Design the door panel for a generator cabinet with live parts inside. It must keep out dust and oil mist and open only with a key. We build 60 a year.

Datums are the cabinet's front plane, its lower edge and its lock-side edge. The front is 900 mm wide and 1,877 mm high, with a flat 2 mm steel frame round the opening: 30 mm wide at the sides, 50 mm at top and bottom. A foam strip 12 mm wide runs on it, 5 mm in from the edge. It is 28 mm thick and seals when squeezed to 20 mm.

Two weld-on lift-off hinges sit beyond the far edge, 302 and 1,602 mm up. Their door halves offer a pad 14 mm wide, from 3 to 17 mm ahead of the front plane, facing the door's edge. The lock is an M22 quarter-turn with a 45 mm cam that must catch behind the side frame. The door swings 210 degrees.

A shallow pan of 2 mm DC01 sheet suits a large, light door. The face is 900 x 1,877 mm, and all four edges are bent back 20 mm. These flanges stiffen the sheet and hide the foam. The corners are welded, and the door is powder coated. Coated hinges are no sure path to earth beside live parts, so an M6 x 14 stud is welded inside the face before coating, 60 mm from the hinge edge and 1,522 mm up, and kept bare for a 6 mm² strap to the frame.

The seal sets the depth. The inside of the face must stand 20 mm ahead of the cabinet, so the flanges end 2 mm short of it and never touch before the foam is squeezed.

The hinges are welded to the far flange. After the bend it has 16 mm of flat, enough for their 14 mm pads. The door weighs about 28 kg, so each hinge sees a sideways pull of 275 N x 459 / 1,300 = 97 N.

Locks alone don't keep the door on: their cams slide up behind the side frame, and 38 mm of lift would free the hinge pins without a key. So a 5 mm steel tongue, 40 mm high, is welded inside the face at mid-width, reaching 30 mm back, with its top 1,822 mm up. That is 5 mm below the top frame, which stops the lift with 33 mm of each pin still in its hinge. The door is hung and lifted off open, when the tongue is clear of the frame.

The only holes are three of 22.5 mm, for locks, 55 mm from the edge and 200, 952 and 1,677 mm up. The middle one is at hand height. There the lock bodies clear the 30 mm frame, and their 45 mm cams still reach 20 mm behind it.

One lock wouldn't seal a door this tall. Even soft foam that pushes back with 0.1 N/mm would bend the lock-side edge (about 4,700 mm⁴) out at the top corner by 0.1 x 925⁴ / (8 x 210,000 x 4,700) = 9 mm, more than the 8 mm of squeeze. With three locks the longest span is 752 mm, and bows by only 5 x 0.1 x 752⁴ / (384 x 210,000 x 4,700) = 0.4 mm. The cabinet's designer is asked to add two more locks and cams like the first.

CAD program (OpenSCAD, mm):

```openscad
// Generator door, drawn in its place on the machine: the cabinet's front plane is x = 1558
// (ahead is +x), its lower edge z = 98 and its lock-side edge y = 560.

$fn = 96;

SHEET = 2;
SEAM = 0.1;  // each edge of a welded corner stands back by this
BED_Z = [90, 850];
BASE_T = 8;
CABINET_Z = [BED_Z[0] + BASE_T, 1975];
GENERATOR_X = [1146, 1558];
GENERATOR_Y = [560, 1460];
DOOR_DEPTH = 20;
LATCH_AT = [GENERATOR_X[1] + 2 + DOOR_DEPTH, GENERATOR_Y[0] + 55, 1050];
LOCKS_Z = [CABINET_Z[0] + 200, LATCH_AT[2], CABINET_Z[0] + 1677];
STUD_AT = [LATCH_AT[0] - SHEET, GENERATOR_Y[1] - 60, CABINET_Z[0] + 1522];
TONGUE = [30, 5, 40];                // reach, thickness and height
TONGUE_TOP = CABINET_Z[0] + 1822;    // 5 below the cabinet's top frame

radius = SHEET;             // inside of the bends
setback = radius + SHEET;   // from the outline to where a bend starts
relief = SHEET / 2;         // bends are relieved where they run into a closed corner
width = GENERATOR_Y[1] - GENERATOR_Y[0];
height = CABINET_Z[1] - CABINET_Z[0];
eps = 0.05;

function arc(r, from, to, steps = 24) =
    [for (i = [0:steps]) let (a = from + (to - from) * i / steps)
        [setback + r * cos(a), -setback + r * sin(a)]];

// Section of a bend, which runs on into the sheet at both ends by eps.
module bend_profile() {
    polygon(concat(
        [[setback + eps, 0]],
        arc(setback, 90, 180),
        [[0, -setback - eps], [SHEET, -setback - eps]],
        arc(radius, 180, 90),
        [[setback + eps, -SHEET]]
    ));
}

// Flange and its bend along x, with the face toward +y and its show side at z = 0.
module flange(length) {
    run = length - 2 * (SHEET + SEAM);
    translate([-run / 2, 0, -DOOR_DEPTH])
        cube([run, SHEET, DOOR_DEPTH - setback]);
    rotate([90, 0, 90])
        linear_extrude(length - 2 * (setback + relief), center = true)
            bend_profile();
}

// The folded sheet, lying flat with its show side up at z = 0.
module sheet() {
    translate([setback - width / 2, setback - height / 2, -SHEET])
        cube([width - 2 * setback, height - 2 * setback, SHEET]);
    for (a = [0, 180]) {
        rotate(a) translate([0, -height / 2, 0]) flange(width);
        rotate(a + 90) translate([0, -width / 2, 0]) flange(height);
    }
}

module door() {
    difference() {
        translate([LATCH_AT[0], GENERATOR_Y[0] + width / 2, CABINET_Z[0] + height / 2])
            rotate([90, 0, 90])
                sheet();
        // locks
        for (z = LOCKS_Z)
            translate([LATCH_AT[0], LATCH_AT[1], z])
                rotate([0, 90, 0])
                    cylinder(d = 22.5, h = 2 * (SHEET + eps), center = true);
    }
    // earth stud M6 x 14, welded on before coating and kept bare
    translate(STUD_AT)
        rotate([0, -90, 0]) {
            translate([0, 0, -eps]) cylinder(d = 11, h = 1 + eps);
            cylinder(d = 6, h = 14);
        }
    // tongue that stops the locked door from being lifted off its hinges
    translate([LATCH_AT[0] - SHEET - TONGUE[0], GENERATOR_Y[0] + (width - TONGUE[1]) / 2, TONGUE_TOP - TONGUE[2]])
        cube([TONGUE[0] + eps, TONGUE[1], TONGUE[2]]);
}

door();
```
